- The soft gripping face of a plain robotic fingertip.
- Datum: end of the last joint z = 0, gripping face y = 0, mid-finger x = 0.
- Nail frame behind it: flat face at y 6, 21 mm wide, closing in a dome at z 20.5. Its foot plate is 19 mm wide and fills y 0 to 6, z 0.6 to 2.
- Holes in that frame, 2 mm across: one through the plate at (0, 2.6), and two at x ±7 that slope from the end face at y 8.5 to the flat face at z 3.1.
- Last joint: silicone, 21 × 16 mm, bonded at z = 0. Its two pegs, 2 mm across, pass through to the plate at x ±7, y 2.1. Its polyester mesh, 19 mm wide and 0.2 mm thick, runs on over the gripping face to z 2 and is bonded to the plate's front.
- Load: 0.1 kg carried on the pad, and grip on smooth objects.
- Indoors; 15 needed a year.

Grip on smooth things and a bond to a silicone joint both point to silicone. It is cast straight onto the primed nail frame.

The pad is 6 mm deep, all the room in front of the nail. It keeps the full 21 mm width up to z 11.5, then closes in an elliptical dome whose nose lies at y 6. The widest outline of that dome is therefore at the nail's face, where the mould parts, and the pad draws out cleanly.

At the foot the silicone wraps the plate with 1 mm on each side, and leaves its front bare for the joint's mesh. It also runs across the whole end as a 0.6 mm film, which the joint is bonded to. Through the frame's three holes the film and the pad are one piece, so a sideways pull on the pad does not rest on the primer alone. Two 3 mm openings let the pegs pass.

CAD program (CadQuery, mm):

```python
"""Fingertip pad."""

import math
import cadquery as cq

FINGER_W, FINGER_D, BACK_R, FRONT_R, SKIN_T = 21, 16, 5, 0.6, 1
BONE_W = FINGER_W - 2 * SKIN_T
TIP_L = 20.5
FILM_T = 0.6  # the joint is bonded to this film of the pad, which is cast on the primed nail frame and keyed through it
FRONT_KEY_Y = 2.6
PEG_X = 7
PEG_Y = 2.1
PIN_SHOULDER_D = 3
PEGS = [(-PEG_X, PEG_Y), (PEG_X, PEG_Y)]
NAIL_Y, NAIL_PLATE, NAIL_BACK, NAIL_R, PAD_R, DOME_Z, APEX_Y = 6, 2, 15.5, 8, 2.5, 11.5, 6
NAIL_KEY_D, NAIL_KEY_X, NAIL_KEY_Y, NAIL_KEY_LEAN = 2, 7, 8.5, 45


def rounded_section(z, half, front, back, front_r, back_r):
    return (
        cq.Sketch()
        .push([(0, (front + back) / 2)])
        .rect(2 * half, back - front)
        .reset()
        .vertices("<Y")
        .fillet(front_r)
        .reset()
        .vertices(">Y")
        .fillet(back_r)
        .reset()
        .moved(cq.Location((0, 0, z)))
    )


def dome(foot, waist, top, full=2.0):
    """A digit's end: it runs from the section foot to the section waist and closes at the height top; full is 2 for an ellipse, more for a blunter end."""
    z, half, front, back, *radii = waist
    sections = []
    for angle in (0, 12, 24, 36, 48, 60, 72, 83):
        rise, size = (f(math.radians(angle)) ** (2 / full) for f in (math.sin, math.cos))
        blend, round_r = math.sin(math.radians(angle)) ** 2, 0.45 * (back - front)
        sections.append(rounded_section(z + (top - z) * rise, half * size, APEX_Y + (front - APEX_Y) * size, APEX_Y + (back - APEX_Y) * size,
                                        *((r + (round_r - r) * blend) * size for r in radii)))
    end = cq.Workplane("XY").placeSketch(*sections).loft()
    base = cq.Workplane("XY").placeSketch(rounded_section(*foot), sections[0]).loft(ruled=True)
    return end.union(base)


def peg_sockets():
    """The two sockets through the film."""
    return cq.Workplane("XY").pushPoints(PEGS).circle(PIN_SHOULDER_D / 2).extrude(FILM_T)


def nail_keys(nail_space):
    """Holes through the nail frame that lock the silicone to it."""
    lean = math.radians(NAIL_KEY_LEAN)
    leaning = cq.Plane(
        origin=(0, NAIL_KEY_Y, FILM_T),
        xDir=(1, 0, 0),
        normal=(0, -math.sin(lean), math.cos(lean)),
    )
    back_keys = (
        cq.Workplane(leaning)
        .pushPoints([(-NAIL_KEY_X, 0), (NAIL_KEY_X, 0)])
        .circle(NAIL_KEY_D / 2)
        .extrude(NAIL_KEY_Y, both=True)
        .intersect(nail_space)
    )
    front_key = (
        cq.Workplane("XY", origin=(0, FRONT_KEY_Y, FILM_T))
        .circle(NAIL_KEY_D / 2)
        .extrude(NAIL_PLATE - FILM_T)
    )
    return back_keys.union(front_key)


form = dome((0, FINGER_W / 2, 0, FINGER_D, FRONT_R, BACK_R), (DOME_Z, FINGER_W / 2, 0, NAIL_BACK, PAD_R, NAIL_R), TIP_L)

nail_space = cq.Workplane("XY", origin=(0, NAIL_Y, FILM_T)).box(
    2 * FINGER_W, FINGER_D, 2 * TIP_L, centered=(True, False, False)
)
end_plate = cq.Workplane("XY", origin=(0, 0, FILM_T)).box(
    BONE_W, 2 * NAIL_Y, NAIL_PLATE - FILM_T, centered=(True, True, False)
)

result = (
    form.cut(nail_space)
    .cut(end_plate)
    .union(nail_keys(nail_space))
    .cut(peg_sockets())
)
```
